Behind a spraying drone's tank hang a ground radar and a tilting camera, and this part holds both. Take the plane of the tank's bosses as datum, with x across, y down and z out from the tank, in mm. The bosses, 15 wide, take M5 screws at (±30, 4) and (0, −26). Both units hang from a face at y = 22, by M3 screws from above. The radar, 56 square, has its screws at x = −45 and −3, z = 44. The camera's servo, 20 × 26, has them at x = 24, z = 52 and 68. Together they weigh 126 g; allow for 10 g shocks. Below that face must stay free for the radar's beam and the camera's swing. Spray and rain reach everything. 300 machines a year, one on each.

Two faces at right angles, one on the tank and one over the sensors, make a simple angle. I laser-cut it from 2 mm 5052-H32, which bends without cracking at a 2 mm inside radius, and fold it once. No tooling is needed, and anodising deals with the spray.

The upright face runs from 36 mm above the datum to the fold, so it covers all three bosses with room round the upper one. Its holes are 5.5 mm. The shelf stands out 76 mm, just past the servo, which ends at 73 mm. Both are 110 mm wide, to take the radar on one side and the camera on the other.

A 10 g shock on 126 g is 12 N. At 50 mm from the fold that is 0.6 N m, and on a section modulus of 110 × 2²/6 = 73 mm³ only 8 MPa. Strength is no issue.

The units hang under the shelf by four 3.4 mm holes, so nothing of the bracket lies below them.

The model, in FreeCAD:

```python
"""Tail bracket. Lies on the faces of the tank's bosses at z = 0; the shelf stands out along z."""

import FreeCAD as App
import Part
from FreeCAD import Vector

CLEAR = {3: 3.4, 4: 4.5, 5: 5.5}  # ISO 273 medium
BRACKET_T, BRACKET_BEND_R = 2, 2
TAIL_W = 110
TAIL_UP = 36
TAIL_DOWN = 22
TAIL_DEEP = 76
TAIL_SCREWS = [(30, 4), (-30, 4), (0, -26)]
TAIL_HOLES = [(-45, 44), (-3, 44), (24, 52), (24, 68)]


def bent_strip(points, width):
    """Bent sheet from the corners (y, z) of its outline: along its outside, then back along its inside."""
    outline = [Vector(-width / 2, y, z) for y, z in points]
    profile = Part.Face(Part.makePolygon(outline + outline[:1]))
    strip = profile.extrude(Vector(width, 0, 0))
    corners = len(points) // 2

    def near(picked):
        return [e for e in strip.Edges if any(e.CenterOfMass.distanceToPoint(Vector(0, y, z)) < 0.01 for y, z in picked)]

    strip = strip.makeFillet(BRACKET_BEND_R, near(points[corners + 1:-1]))
    strip = strip.makeFillet(BRACKET_BEND_R + BRACKET_T, near(points[1:corners - 1]))
    return strip


inner = TAIL_DOWN - BRACKET_T
bracket = bent_strip([(-TAIL_UP, 0), (TAIL_DOWN, 0), (TAIL_DOWN, TAIL_DEEP), (inner, TAIL_DEEP), (inner, BRACKET_T), (-TAIL_UP, BRACKET_T)], TAIL_W)
holes = [Part.makeCylinder(CLEAR[5] / 2, BRACKET_T + 2, Vector(x, y, -1)) for x, y in TAIL_SCREWS]
holes += [Part.makeCylinder(CLEAR[3] / 2, BRACKET_T + 2, Vector(x, inner - 1, z), Vector(0, 1, 0)) for x, z in TAIL_HOLES]

result = bracket.cut(holes)
Part.show(result)
```
